For a small twin-bore air slide: the piston that turns pressure into thrust. Distances are from its front face, where the rod's 10 mm shoulder and a 21 mm bumper ring seat.

- Honed bore, 25 mm.
- Bought seal, 25 × 18 × 2.4 mm. It must stay within 15 mm of the front face, or it reaches an air hole at the end of the stroke.
- The rod brings an M8 stud, 13 mm long.
- Every second piston carries a ring magnet, 24 × 17 × 4 mm, at the front for position switches. One piston design should serve both cases.
- No air may leak through along the rod's thread.
- Pressure up to 0.7 MPa, or 344 N.
- Length up to 23 mm.
- Needed: 3,000 a year.

One shape serves with or without the magnet if the ring simply slips onto a spigot. The spigot is 16.8 mm across and 4.2 mm long, 0.2 mm longer than the magnet. The bumper overlaps the ring and traps it, while the rod clamps on aluminium and not on the brittle magnet.

The rod's thread is blind. Its drilling stops with 1.8 mm of metal left at the tip, so there is no leak path and no extra seal. That sets the 20 mm length, with 15 mm of tapped depth for the stud.

The seal groove is 18 mm at the bottom and 2.65 mm wide. Its centre lies 12 mm from the front, inside the limit. The body is 24.8 mm across, 0.1 mm clear all round.

6061-T6 is light and cuts fast. Turning, grooving and tapping share one clamping, so seal groove and thread run true.

CAD program (CadQuery, mm):

```python
"""Piston. Its rear face lies at z = 0, its front face at z = 20; heights count from the rear."""

import math
import cadquery as cq

EDGE = 0.3  # broken edges
LEAD = 0.5  # lead-in chamfers
TAIL_D = 8
PISTON_D, PISTON_L = 24.8, 20
PISTON_SEAL_AT, PISTON_GROOVE_D, PISTON_GROOVE_W = 8, 18, 2.65
MAGNET_BORE = 17
MAGNET_T = 4
MAGNET_PLAY = 0.2
SPIGOT_D, SPIGOT_L = MAGNET_BORE - MAGNET_PLAY, MAGNET_T + MAGNET_PLAY
THREADS = {TAIL_D: (1.25, 6.8)}  # pitch, tap drill
DRILL_POINT = 140

# rod thread: depths count from the front face and leave out the drill's point
THREAD_DEPTH, DRILL_DEPTH = 15, 17
drill_r = THREADS[TAIL_D][1] / 2
point = drill_r / math.tan(math.radians(DRILL_POINT / 2))

spigot = (
    cq.Workplane("XY")
    .circle(SPIGOT_D / 2)
    .extrude(PISTON_L)
    .faces(">Z")
    .edges()
    .chamfer(EDGE)
)

groove = (
    cq.Workplane("XY", origin=(0, 0, PISTON_SEAL_AT - PISTON_GROOVE_W / 2))
    .circle(PISTON_D / 2 + 1)
    .circle(PISTON_GROOVE_D / 2)
    .extrude(PISTON_GROOVE_W)
)

rod_thread = (
    cq.Workplane("XZ", origin=(0, 0, PISTON_L))
    .polyline([
        (0, 0),
        (TAIL_D / 2 + EDGE, 0),
        (TAIL_D / 2, -EDGE),
        (TAIL_D / 2, -THREAD_DEPTH),
        (drill_r, -THREAD_DEPTH),
        (drill_r, -DRILL_DEPTH),
        (0, -DRILL_DEPTH - point),
    ])
    .close()
    .revolve(360, (0, 0, 0), (0, 1, 0))
)

piston = (
    cq.Workplane("XY")
    .circle(PISTON_D / 2)
    .extrude(PISTON_L - SPIGOT_L)
    .edges("%CIRCLE")
    .chamfer(LEAD)
    .union(spigot)
    .cut(groove)
    .cut(rod_thread)
)

result = piston
```
